- Needed: 5,000 a year of the elastic part in a screw gland that seals and grips a thermometer stem of 5.5 to 6.5 mm.
- Datum: the underside of a PTFE cuff, which rests on a glass rim. The part is bonded to the cuff's upper side.
- The cuff's flange is 12.6 mm across and 0.3 mm thick. Its sleeve is 6.3 mm outside at the waist, 0.9 to 1.5 mm up, and flares to 6.9 mm outside and 6.5 mm inside at its end, 2.4 mm up.
- Above is a cap with a seat that tapers from 12.4 mm to 11.7 mm at its roof, over 2.5 mm. The roof has a 9.5 mm hole.
- The cap advances 2.5 mm a turn and should be tight within three eighths of a turn after contact, at up to 0.5 N m by hand.
- Grip wanted: 10 N along the stem.
- From −45 to 180 °C in use, steam at 121 °C; the part lies on the air side.

The ring must close on stems that differ by 1 mm and open again at 180 °C, so it is silicone, 50 Shore A. It is compression moulded straight on the etched cuff and fills the space round the sleeve.

It is 12 mm outside, which leaves 0.3 mm of flange for the mould to clamp. Its top is 4 mm above the datum, so 3.7 mm is rubber. A quarter turn squeezes it by 0.63 mm, or 17%; three eighths gives 25%.

Above the sleeve, 1.6 mm of the ring is bare: 1.1 mm of bore at 6.5 mm, then a rounded edge. It clears the stem or just touches it when slack, and grips it when squeezed. On a 5.5 mm stem it must first close 0.5 mm on each side. The cap's 9.5 mm hole leaves the top of the band free, so the rubber escapes upwards; I estimate that the ring then holds only about 4.6 N, short of the 10. So I ask the cap's designer to bring that hole down to 7 mm: the roof then backs the band, and a 6.5 mm stem still clears the hole by 0.25 mm on each side. The rubber has less room there, so the cap comes tight sooner, still within three eighths of a turn. At a friction of 0.5, 10 N takes 1.1 MPa on the band's 19 mm²; the cap's 0.5 N m presses with some 150 N on 75 mm² of ring, or 2 MPa. Closing the band on a 5.5 mm stem uses up about 0.7 MPa of that. The 1.3 MPa left holds some 12 N, which is little to spare, so the grip must be measured on such a stem, with a trial cap bored to 7 mm, before either mould is cut.

Both top edges have a 0.5 mm radius. The outer one enters the seat, which nips the ring by about 0.16 mm on diameter just below it and so centres it.

The model, in FreeCAD, draws only the ring:

```python
"""Sealing ring."""

import math

import FreeCAD as App
import Part
from FreeCAD import Vector

SEAL_D, SEAL_H, SEAL_R = 12, 4, 0.5
MOUTH_D = 6.5  # both ends of the sleeve, and the ring's dry band above it, which grips the stem when squeezed
FLANGE_T = 0.3
SLEEVE_H, SLEEVE_WALL = 2.4, 0.2  # the cuff's collar in the bore, turned instead of formed from film
WAIST_D, FLARE_H = 5.9, 0.9  # the stem is led in to the sleeve's waist, slides on it and is sealed by it
WAIST_R, BELL_R, ROOT_R = 1, 0.7, 0.5


def section(corners):
    """A half section in the XZ plane through corners (r, z, radius), each rounded by its radius."""
    points = [Vector(r, 0, z) for r, z, _ in corners]
    bends = []  # where the outline reaches, rounds and leaves each corner
    for i, (_, _, radius) in enumerate(corners):
        corner = points[i]
        if not radius:
            bends.append((corner, None, corner))
            continue
        back = (points[i - 1] - corner).normalize()
        ahead = (points[(i + 1) % len(points)] - corner).normalize()
        half_angle = back.getAngle(ahead) / 2
        setback = radius / math.tan(half_angle)
        middle = corner + (back + ahead).normalize() * (radius / math.sin(half_angle) - radius)
        bends.append((corner + back * setback, middle, corner + ahead * setback))
    edges = []
    for i, (start, middle, end) in enumerate(bends):
        edges.append(Part.LineSegment(bends[i - 1][2], start).toShape())
        if middle:
            edges.append(Part.Arc(start, middle, end).toShape())
    return Part.Face(Part.Wire(edges))


def cuff_bore():
    """Corners of the sleeve's bore, from the flange's face up."""
    return [
        (MOUTH_D / 2, 0, BELL_R),
        (WAIST_D / 2, FLARE_H, WAIST_R),
        (WAIST_D / 2, SLEEVE_H - FLARE_H, WAIST_R),
        (MOUTH_D / 2, SLEEVE_H, 0),
    ]


def cuff_back():
    """Corners of the sleeve's bonded side, from the flange up."""
    root_r = MOUTH_D / 2 - (MOUTH_D - WAIST_D) / 2 * FLANGE_T / FLARE_H
    return [(r + SLEEVE_WALL, z, radius) for r, z, radius in [(root_r, FLANGE_T, ROOT_R), *cuff_bore()[1:]]]


def ring_outside():
    """Corners of the bare rubber, from the flange over the top to the sleeve's end."""
    return [(SEAL_D / 2, FLANGE_T, 0), (SEAL_D / 2, SEAL_H, SEAL_R), (MOUTH_D / 2, SEAL_H, SEAL_R), (MOUTH_D / 2, SLEEVE_H, 0)]


ring = section(ring_outside() + cuff_back()[::-1]).revolve(Vector(0, 0, 0), Vector(0, 0, 1), 360)

result = ring
Part.show(result)
```
